Each of a telescope's two plastic caps closes on a flat, painted metal face. Keep rain out of that joint.

Origin at the tilt axis. The face is 64 mm wide and runs from y = -72 to 48, with 3 mm corner radii. The cap's wall is 2 mm thick and stands practically flush with that outline. Four screws hold the cap at x = ±28.3, y = -67.3 and 43.3. At each one a round stop on the cap, 3.8 mm across, bears on the metal and fixes the gap at 0.65 mm. Square bosses, 6.6 mm wide, surround the stops.

A circuit board lies on the same face out to x = ±28.3, between y = -43 and 39, and must stay uncovered.

The caps come off for repair, and the joint sees -30 to +50 °C. 2,000 a year.

The gap is fixed at 0.65 mm by hard stops, so the seal must be soft enough that the four screws can close it. I use closed-cell silicone foam 1 mm thick, squeezed by 35 %. Open cells would soak up the rain and pass it on, and silicone stays soft at -30 °C.

A strip 3 mm wide follows the outline, starting 0.2 mm inside the edge. The 2 mm wall therefore lands on it except for its outermost 0.2 mm, with some width left inside for misplacement. Its inner edge is at x = ±28.8, 0.5 mm clear of the board.

At the screws the strip grows into square pads of 6.6 mm, matching the bosses, so that foam surrounds each screw. The pads' holes are 4 mm, which lets the 3.8 mm stops through to the metal without trapping foam under them.

The gasket is one closed piece with no joint to leak. It is flat throughout, so it is cut from sheet. It can be lifted off and replaced whenever a cap is opened.

The model, in CadQuery:

```python
"""Cap gasket. x runs along the tilt axis from the middle of the face, y is measured from that axis; z = 0 is the metal face."""

import cadquery as cq

GASKET_T = 1
SIDES = (1, -1)

BODY_X = 32
BODY_Y = (-72, 48)
BODY_R = 3
CAP_SCREWS = [(side * 28.3, y) for y in (-67.3, 43.3) for side in SIDES]
CAP_BOSS = 6.6
CAP_STOP = 3.8

# The band runs 1.7 inside the body's outline, 1.5 to either side
OUTER = 1.7 - 1.5
INNER = 1.7 + 1.5

width = 2 * BODY_X
length = BODY_Y[1] - BODY_Y[0]
middle = (0, (BODY_Y[0] + BODY_Y[1]) / 2)

band = (
    cq.Workplane("XY")
    .center(*middle)
    .rect(width - 2 * OUTER, length - 2 * OUTER)
    .extrude(GASKET_T)
    .edges("|Z")
    .fillet(BODY_R - OUTER)
)
opening = (
    cq.Workplane("XY")
    .center(*middle)
    .rect(width - 2 * INNER, length - 2 * INNER)
    .extrude(GASKET_T)
)
cap_bosses = (
    cq.Workplane("XY")
    .pushPoints(CAP_SCREWS)
    .rect(CAP_BOSS, CAP_BOSS)
    .extrude(GASKET_T)
    .edges("|Z")
    .fillet(1)
)
screw_holes = (
    cq.Workplane("XY")
    .pushPoints(CAP_SCREWS)
    .circle(CAP_STOP / 2 + 0.1)
    .extrude(GASKET_T)
)

result = band.cut(opening).union(cap_bosses).cut(screw_holes)
```
